- Carries a bevel gear at one end and is driven by a planet carrier at the other. Positions run from the bevel gears' apex.
- Gear: bore 10 H7 with a 3 mm key, back face at 22. A nut fills its bore up to 13.
- Two angular contact bearings, bore 12, at 35 to 43 and 46 to 54, with a spacer between.
- Carrier, from 54: bore 12 H7 to 57, then a 9 mm hexagonal socket to 61.6.
- One M4 screw runs from carrier to nut along the axis and pulls gear, bearings and carrier together. Bearings may be slightly narrow.
- The gear is already in its housing; the shaft is pushed to it through a 13 mm hole ending at 33.5. The hole's axis lies 0.3 mm nearer the housing's floor than the shaft's.
- Peak 7.2 N m, both ways, 375 rpm, in oil. 400 a year.

The screw needs a way through, so the shaft is a tube with a 4.5 mm bore. It is turned from heat-treated 42CrMo4, and the seats are ground in one holding so that gear, bearings and carrier run true together.

The gear's seat is 9.98 mm, a push fit by hand, and ends at a 12 mm shoulder. A 15 mm flange stops the front bearing. From there forward nothing but the key exceeds 12 mm, so the shaft passes the hole, with 0.2 mm to spare on the side away from the floor. The key reaches 6.2 mm from the axis and must point to the floor on its way through, where its corners clear by 0.4 mm; pointing away, they would strike.

At the far end, centring and driving are kept apart. A ground pilot of 11.99 mm centres the carrier; a hexagon of 8.9 mm, loose by 0.1, only drives. Rear bearing seat, pilot and hexagon each end 0.7 mm short, so the carrier always clamps the bearings first.

The keyseat leaves 0.95 mm over the bore. A tube that thin all round would see 185 MPa at 7.2 N m, which this steel bears.

CAD program (CadQuery, mm):

```python
"""Bevel shaft. It stands along z: z = 0 is its gear end, 13.2 from the bevel gears' apex, and the carrier's end is up."""

import math
import cadquery as cq

PIN_TIGHT = 0.02
PUSH = 0.02  # play of a hub or key that is pushed on by hand
HEX_PLAY = 0.1  # of the milled hexagon in its broached socket, off the shaft, so that it only drives; retaining compound fills it
LOCATE = 0.01  # play of the ground pilot that centres the input carrier, off the shaft
SEAT = 0.01
LEAD = 0.3  # lead-in chamfer
CLEAR = {3: 3.4, 4: 4.5}
BEVEL_FRONT = 11
DRIVING_BORE = 10
DRIVING_BACK = 22
BEVEL_KEY_W, BEVEL_KEY_L, BEVEL_KEY_SUNK = 3, 8, 1.8  # DIN 6885
BEVEL_BEARING = (12, 28, 8)
FRONT_BEARING_X, SPACER_L = 35, 3
REAR_BEARING_X = FRONT_BEARING_X + BEVEL_BEARING[2] + SPACER_L
CARRIER_X = REAR_BEARING_X + BEVEL_BEARING[2]
OVERHANG_D = 12
FLANGE_D = 15
HEX_AF = 9
DRAW_NUT_IN = 2
DRAW_GAP = 0.2
DRAW_SEAT_X = 61.6
CARRIER_GAP = 0.7  # behind each step of the shaft, so that the carrier clamps even the narrowest pair of bearings
CARRIER_PILOT_D, CARRIER_PILOT_END = BEVEL_BEARING[0], CARRIER_X + 3  # H7, bored in one holding with the pin holes


def contour(start, rows):
    """(radius, height over start) along a shaft, from rows of (diameter, where it ends[, chamfer of its open edges])."""
    points, z0 = [], 0
    for k, (d, end, *own) in enumerate(rows):
        z1, ends = end - start, []
        size = own[0] if own else LEAD
        for other in (k - 1, k + 1):
            step = (d - rows[other][0]) / 2 if 0 <= other < len(rows) else math.inf
            ends.append(min(size, step / 2) if step > 0.25 else 0)
        if ends[0]:
            points.append((d / 2 - ends[0], z0))
        points += [(d / 2, z0 + ends[0]), (d / 2, z1 - ends[1])]
        if ends[1]:
            points.append((d / 2 - ends[1], z1))
        z0 = z1
    return points


BEVEL_SHAFT_X, HEX_X, HEX_END = BEVEL_FRONT + DRAW_NUT_IN + DRAW_GAP, CARRIER_PILOT_END - CARRIER_GAP, DRAW_SEAT_X - CARRIER_GAP
DRIVING_KEY_X = DRIVING_BACK - LEAD - BEVEL_KEY_L / 2
BEVEL_SHAFT = contour(BEVEL_SHAFT_X, [(DRIVING_BORE - PUSH, DRIVING_BACK), (OVERHANG_D, FRONT_BEARING_X - 1, 0.1), (FLANGE_D, FRONT_BEARING_X, 0.2),
                                      (BEVEL_BEARING[0] + SEAT, CARRIER_X - CARRIER_GAP), (CARRIER_PILOT_D - LOCATE, HEX_X), (HEX_AF + 1.3, HEX_END, 0.6)])

shaft = (
    cq.Workplane("XZ")
    .polyline([(CLEAR[4] / 2, 0), *BEVEL_SHAFT, (CLEAR[4] / 2, HEX_END - BEVEL_SHAFT_X)])
    .close()
    .revolve(360, (0, 0), (0, 1))
)

around_hexagon = (
    cq.Workplane("XY")
    .workplane(offset=HEX_X - BEVEL_SHAFT_X)
    .circle(BEVEL_BEARING[0])
    .polygon(6, HEX_AF - HEX_PLAY, circumscribed=True)
    .extrude(HEX_END - HEX_X)
    .rotate((0, 0, 0), (0, 0, 1), 30)
)

# A closed keyseat on +x
keyseat = (
    cq.Workplane("YZ")
    .workplane(offset=DRIVING_BORE / 2 - BEVEL_KEY_SUNK)
    .center(0, DRIVING_KEY_X - BEVEL_SHAFT_X)
    .slot2D(BEVEL_KEY_L, BEVEL_KEY_W - PIN_TIGHT, 90)
    .extrude(BEVEL_KEY_W)
)

result = shaft.cut(around_hexagon).cut(keyseat)
```
